A pallet wrapping robot is lifted from the side by a fork truck for delivery. This part is the front fork's way across its nose. Measure from the rear edge and top face of the steel nose deck.

- The fork is 100 wide and 35 thick. It enters from either side, centred about 73 forward of the edge, and slides on the deck.
- The body is 330 wide each side of the centreline at the edge, and narrows to 95 at 285 forward.
- A bearing flange begins 147 forward. A steering lever sweeps 75 above the deck.
- A spring's foot is welded on top, 3 to 75 forward and 175 to 312 left of centre. Its spring pulls up to 1.13 kN, level, 124 above the deck.
- The fork lifts with an estimated 2.1 kN.
- Indoors; 200 a year.

The fork needs a roof to lift against and two sides to guide it; the deck is already the floor. So this is an open channel, laser-cut from 3 mm S235 and folded twice, with its legs welded to the deck.

Inside it is 134 wide and 41 high. That leaves 17 mm each side of a centred fork and 6 above it. The ends are cut on a slant, so that they follow the narrowing body and stay inside it.

Each leg takes half the lift. At the shorter leg, 407 long, the roof bends by 1,050 N x 17 mm over 407 x 3² / 6 = 610 mm³, which is 29 MPa.

The rear leg's outer face stands 3 mm from the deck's edge, directly under the rear edge of the spring's foot. The foot's load can go down that leg instead of only bending the roof. The top is 44 above the deck, well under the steering lever.

The model, in FreeCAD:

```python
"""Fork channel. x runs to the rear from the robot's drive axle, z up from the floor: the deck's rear edge is at x = -550, its top face at z = 210."""

import FreeCAD as App
import Part
from FreeCAD import Vector

HALF = 330
NOSE_HALF = 95
X_NOSE = -835
X_CREASE = -550
Z_DECK = 210
FORK_FRONT = -690
FORK_H = 41
FORK_T = 3
BEND_R = 2 * FORK_T  # outside radius of the folds


def both(corners, index=0):
    """A half outline and its mirror image."""
    return [*corners, *[tuple(-v if k == index else v for k, v in enumerate(c)) for c in corners[::-1]]]


def flange(x, inward):
    """A flange with its outer face at x, and the fold that joins it to the top. The metal lies toward `inward`, 1 or -1 along x."""
    half = reach(x)
    sheet = Part.makeBox(FORK_T, 2 * half, top - BEND_R - Z_DECK, Vector(min(x, x + inward * FORK_T), -half, Z_DECK))

    # The fold is as long as the shorter of the two edges it joins
    half = min(half, reach(x + inward * BEND_R))
    centre = Vector(x + inward * BEND_R, -half, top - BEND_R)
    ways = [Vector(-inward, 0, 0), Vector(-inward, 0, 1).normalize(), Vector(0, 0, 1)]
    inner, outer = ([centre + w * radius for w in ways] for radius in (BEND_R - FORK_T, BEND_R))
    rim = Part.Wire([
        Part.Arc(*inner).toShape(),
        Part.LineSegment(inner[2], outer[2]).toShape(),
        Part.Arc(*outer[::-1]).toShape(),
        Part.LineSegment(outer[0], inner[0]).toShape(),
    ])
    return [sheet, Part.Face(rim).extrude(Vector(0, 2 * half, 0))]


reach = lambda x: HALF - 8.5 + (x - X_CREASE) * (HALF - NOSE_HALF) / (X_CREASE - X_NOSE)
ends, top = (FORK_FRONT - FORK_T, X_CREASE - FORK_T), Z_DECK + FORK_H + FORK_T

# Flat top between the folds
corners = [Vector(*c) for c in both([(x, reach(x), top) for x in (ends[0] + BEND_R, ends[1] - BEND_R)], 1)]
web = Part.Face(Part.makePolygon(corners + corners[:1])).extrude(Vector(0, 0, -FORK_T))

channel = web.multiFuse(flange(ends[0], 1) + flange(ends[1], -1)).removeSplitter()

result = channel
Part.show(result)
```
